- Steadies an arm that holds a radar or camera on a drone's landing leg. The arm is clamped to the leg at one end, and this part ties it to the cross tube above, 45 mm from the leg.
- Datum: the cross tube's axis; the tube is 22 mm in diameter and level.
- The sensor arm runs parallel to the tube, directly below it. It is 14 mm wide and its flat top lies 40 mm below the axis. A 4.5 mm hole passes up through its centreline.
- A saddle holds the stay to the tube from the opposite side. It is 10 mm wide and reaches 24 mm above and below the axis, with 4.5 mm holes 19 mm above and below.
- The sensor, up to 0.3 kg, sits 81 mm from the leg and must keep its aim under rotor vibration. The radar's flat back, 95 mm wide, lies against the arm's side, on the saddle's side of the tube, and stands 18.5 mm above the arm's top.
- 240 a year; outdoors, sprayed and washed.

The tube and the sensor arm lie one above the other, so the stay is an L: a back that stands against the tube's side, and a foot that turns in under it. It is milled in one piece from 10 mm 6061 plate, the saddle's own width, so there is no joint to work loose.

The back is 64 mm long and 9 mm thick. That gives its two M4 threads more than two diameters. The saddle's screws draw its flat face against the tube.

The foot is 14 mm thick and reaches 6 mm past the tube's axis, which is 1 mm short of the sensor arm's far edge. The radar's back sits on the arm's face there. A foot that covered the arm's full width would end flush with that face, and the M4 screw's play in its 4.5 mm hole alone could let it stand 0.25 mm proud and tip the radar off its aim. One M4 thread on the centreline takes a screw from below. The foot starts 26 mm below the axis, which leaves 2 mm under the saddle. The sensor weighs only about 3 N, and its lever about the leg makes that 3 × 81 / 45 = 5.4 N at the stay.

The saddle's screws load the back far more, for they bend it over the tube, each 19 mm from the line where it bears. At a usual 2.5 N m an M4 screw pulls about 3.1 kN. The back's section modulus is 10 × 9² / 6 = 135 mm³, so the stress would be about 440 MPa, and 6061-T6 yields at about 275 MPa. These two screws must therefore be tightened to only 0.6 N m, with threadlocker. Each then pulls 750 N, the stress is 106 MPa, and the grip is still ample for the sensor.

CAD program (CadQuery, mm):

```python
"""Sensor stay. Origin: on the cross tube's axis, x down. A saddle draws its back against the tube; its foot stands on the sensor arm."""

import cadquery as cq

CROSS_D = 22
CROSS_Z = 243
RAIL_T = 12
SADDLE_SCREWS_Z = 19
SADDLE_T = 10
SENSOR_ARM_W = 14
SENSOR_Z = 197
STAY_BACK = 9
STAY_FOOT = 14
STAY_SHORT = 1  # the foot ends so far short of the sensor arm's face, clear of the radar's back
STAY_LOW = SENSOR_Z + RAIL_T / 2 - CROSS_Z
STAY_THREAD = 4

face, top, sole = CROSS_D / 2, -SADDLE_SCREWS_Z - 5, -STAY_LOW

stay = (
    cq.Workplane("XY")
    .polyline([
        (top, face),
        (sole - STAY_FOOT, face),
        (sole - STAY_FOOT, STAY_SHORT - SENSOR_ARM_W / 2),
        (sole, STAY_SHORT - SENSOR_ARM_W / 2),
        (sole, face + STAY_BACK),
        (top, face + STAY_BACK),
    ])
    .close()
    .extrude(SADDLE_T)
    .edges("|Z and >Y")
    .fillet(2)
    .edges(cq.selectors.NearestToPointSelector((sole - STAY_FOOT, face, SADDLE_T / 2)))
    .fillet(2)
)

saddle_holes = (
    cq.Workplane("XZ", origin=(0, face + STAY_BACK, SADDLE_T / 2))
    .pushPoints([(SADDLE_SCREWS_Z, 0), (-SADDLE_SCREWS_Z, 0)])
    .circle(STAY_THREAD / 2)
    .extrude(STAY_BACK)
)
foot_hole = (
    cq.Workplane("YZ", origin=(sole - STAY_FOOT, 0, SADDLE_T / 2))
    .circle(STAY_THREAD / 2)
    .extrude(STAY_FOOT)
)

result = stay.cut(saddle_holes).cut(foot_hole)
```
